This shaft turns the plates of an air capacitor through 180° in 4.9 s and carries their current, up to 15.2 A at 13.56 MHz (300 W into 1.3 Ω). Two capacitors per unit share the design: 600 a year.

Datum, mm: z rearwards along the axis from the front frame's inner face.

- Bearings: 6 mm bores through 8 mm frames; thrust faces at z 2 and 90.5, each with a 0.5 shim; 0.1 end float.
- Stack: plates with an 8.1 D-bore, flat 3.35 from the axis, and 12 mm spacers, from z 16, 60.5 or 61.5 long, closed by an M8×1 nut.
- Drive wheel: 6 mm bore, z −26 to −9, M4 set screw at z −16. Its end stop fixes the plates' angle.
- Rear contact: 5 mm silver tip soldered on at z 103.5, pressed forwards by a spring.
- Earthed bulkhead: z −32. The shaft reaches 3.1 kV peak (15.2 A through the 145 Ω of the coil behind it); keep 8 mm away.
- Fixed plates: allow 14 mm diameter.

Position along the axis matters most, because the plates run in narrow gaps. One turned piece therefore carries both thrust faces and the stack's shoulder. The front face is at z 2.5 and the rear one at z 89.9, which leaves the 0.1 mm float between the shims.

I turn it from brass C360, which cuts freely, conducts and takes the solder of the contact tip. Silver plating lowers the resistance of the skin, where current at this frequency runs.

The journals are 5.94 mm, for 0.06 mm play. A 12 mm collar backs the stack at z 16. The M8×1 thread on the 8 mm seat starts at z 75, inside the shorter stack, so the nut clamps either one.

Two flats face the same way and fix the plates' angle to the wheel's end stop. The wheel's is 11 mm long and takes the whole set screw. The front end stops at z −24, 8 mm from the bulkhead.

The model, in FreeCAD:

```python
"""Rotor shaft."""

import FreeCAD as App
import Part
from FreeCAD import Vector

STACK = 60
BLADE_T = 1
SHIM_T = 0.5
END_FLOAT = 0.1
HUB_D = 12
PILLAR_L = 15
LINK_T = 1.5
CAP_L = 2 * PILLAR_L + STACK + BLADE_T + LINK_T
FRAME_T = 8
BUSH_FLANGE = 2
JOURNAL_D, JOURNAL_PLAY, SEAT_D, SEAT_FLAT, DRIVE_FLAT, DRIVE_FLAT_L = 6, 0.06, 8, 3.3, 2.5, 11
SHAFT_FRONT, COLLAR_FROM, SEAT_FROM = -24, BUSH_FLANGE + SHIM_T, PILLAR_L + BLADE_T
THREAD_TO = CAP_L - COLLAR_FROM - END_FLOAT
THREAD_CHAMFER = 0.7
END_CHAMFER = 0.5
SPRING_RISE = 5
CONTACT_T = 1
SHAFT_BACK = CAP_L + FRAME_T + SPRING_RISE - 2 * CONTACT_T

journal_r = (JOURNAL_D - JOURNAL_PLAY) / 2
hub_r = HUB_D / 2
seat_r = SEAT_D / 2

# Half section as (radius, z)
section = [
    (0, SHAFT_FRONT),
    (journal_r - END_CHAMFER, SHAFT_FRONT),
    (journal_r, SHAFT_FRONT + END_CHAMFER),
    (journal_r, COLLAR_FROM),
    (hub_r, COLLAR_FROM),
    (hub_r, SEAT_FROM),
    (seat_r, SEAT_FROM),
    (seat_r, THREAD_TO - THREAD_CHAMFER),
    (seat_r - THREAD_CHAMFER, THREAD_TO),
    (journal_r, THREAD_TO),
    (journal_r, SHAFT_BACK - END_CHAMFER),
    (journal_r - END_CHAMFER, SHAFT_BACK),
    (0, SHAFT_BACK),
]
points = [Vector(r, 0, z) for r, z in section]
profile = Part.Face(Part.makePolygon(points + points[:1]))
shaft = profile.revolve(Vector(0, 0, 0), Vector(0, 0, 1), 360)

for flat, start, end in ((DRIVE_FLAT, SHAFT_FRONT, SHAFT_FRONT + DRIVE_FLAT_L), (SEAT_FLAT, SEAT_FROM - 1, THREAD_TO)):
    shaft = shaft.cut(Part.makeBox(HUB_D, HUB_D, end - start, Vector(-HUB_D / 2, flat, start)))

result = shaft.removeSplitter()
Part.show(result)
```
